Each phase of a 24 kV cabinet needs a conductor from its current transformer down to the pad where the customer bolts on the cable, for 1,250 A and for 25 kA over 4 s. Taking the pad's front face and lower edge as datum, the cable lug needs four 13.5 mm holes, 20 and 60 mm up and 40 mm apart; a 40 mm wide earthing link lies on the front face with 11 mm holes 115 and 145 mm up and ends at 160 mm; and the transformer's terminal, 65 × 25 mm, faces down 183 mm up and 75 mm in front, with two M12 threads 40 mm apart. Phases stand 275 mm apart and need 180 mm of air between them, cleats take the cable's weight, and 1,800 pieces a year are built for indoor use.

One joint face is vertical and the other faces down, so the simplest conductor is an L with one right-angle bend.

I use round-edged copper bar of 80 × 10 mm. It carries 1,250 / 800 = 1.6 A/mm², and the fault's 31 A/mm² warms it by only about 23 K in 4 s. At 80 mm wide it leaves 275 − 80 = 195 mm to the next phase.

The upright leg is 183 mm high. With a 10 mm inside radius its front face stays flat up to 163 mm, just enough for the earthing link that ends at 160 mm. The upper limb runs forward and ends 20 mm past its two bolt holes.

Holes are drilled for the cable lug, the link and the terminal. Between the tinned joints the bar has 1 mm of epoxy, as added insulation toward its neighbours.

The model, in FreeCAD:

```python
"""Cable bar. From the transformer's second terminal down to the cable pad, a bar end 80."""

from math import cos, radians, sin

import FreeCAD as App
import Part
from FreeCAD import Vector

BAR_W, BAR_T, BAR_EDGE = 80, 10, 2
BAR_HOLE, BAR_END, BAR_ACROSS = 13.5, (20, 60), 20  # DIN 43673 bar ends
SHELF_Z = 1243
CT_Y = 1385
CT_H = 280
CT_POST = 60
CABLE_BAR_Y, CABLE_PAD_Z = 1520, 780  # place in the cabinet: a lug's barrel, 90 long, ends 180 from the earthed steel in front of and below it
SOCKET_Z = 835
LINK_BOLT_Z = (60, 90)

CABLE_BAR_END = (CT_Y + CT_POST - CABLE_BAR_Y, SHELF_Z - CT_H - CABLE_PAD_Z)
CLEARANCE = {4: 4.5, 5: 5.5, 6: 6.6, 6.4: 6.5, 8: 9, 10: 11, 12: 13.5, 16: 17.5}

post, top = CABLE_BAR_END
tip = post - BAR_END[0]

# Section of the bent bar, with an inner bend radius equal to its thickness
bend_y, bend_z = -BAR_T, top - 2 * BAR_T


def section_point(y, z):
    return Vector(-BAR_W / 2, y, z)


def bend_point(radius, angle):
    return section_point(bend_y + radius * cos(radians(angle)), bend_z + radius * sin(radians(angle)))


def line(start, end):
    return Part.LineSegment(start, end).toShape()


def bend(radius):
    return Part.Arc(*[bend_point(radius, angle) for angle in (0, 45, 90)]).toShape()


outer, inner = 2 * BAR_T, BAR_T
section = Part.Wire([
    line(section_point(BAR_T, 0), bend_point(outer, 0)),
    bend(outer),
    line(bend_point(outer, 90), section_point(tip, top)),
    line(section_point(tip, top), section_point(tip, top - BAR_T)),
    line(section_point(tip, top - BAR_T), bend_point(inner, 90)),
    bend(inner),
    line(bend_point(inner, 0), section_point(0, 0)),
    line(section_point(0, 0), section_point(BAR_T, 0)),
])
bar = Part.Face(section).extrude(Vector(BAR_W, 0, 0))

# Round the long rims of both sides, but not the short edges at the bar's ends
rims = [
    edge for edge in bar.Edges
    if abs(abs(edge.CenterOfMass.x) - BAR_W / 2) < 0.01 and edge.Length > BAR_T + 0.1
]
bar = bar.makeFillet(BAR_EDGE, rims)

holes = []
for x in (-BAR_ACROSS, BAR_ACROSS):
    holes.append(Part.makeCylinder(BAR_HOLE / 2, BAR_T, Vector(x, post, top - BAR_T)))
    for z in BAR_END:
        holes.append(Part.makeCylinder(BAR_HOLE / 2, BAR_T, Vector(x, 0, z), Vector(0, 1, 0)))
for z in LINK_BOLT_Z:
    holes.append(Part.makeCylinder(CLEARANCE[10] / 2, BAR_T, Vector(0, 0, SOCKET_Z + z - CABLE_PAD_Z), Vector(0, 1, 0)))

result = bar.cut(holes)
Part.show(result)
```
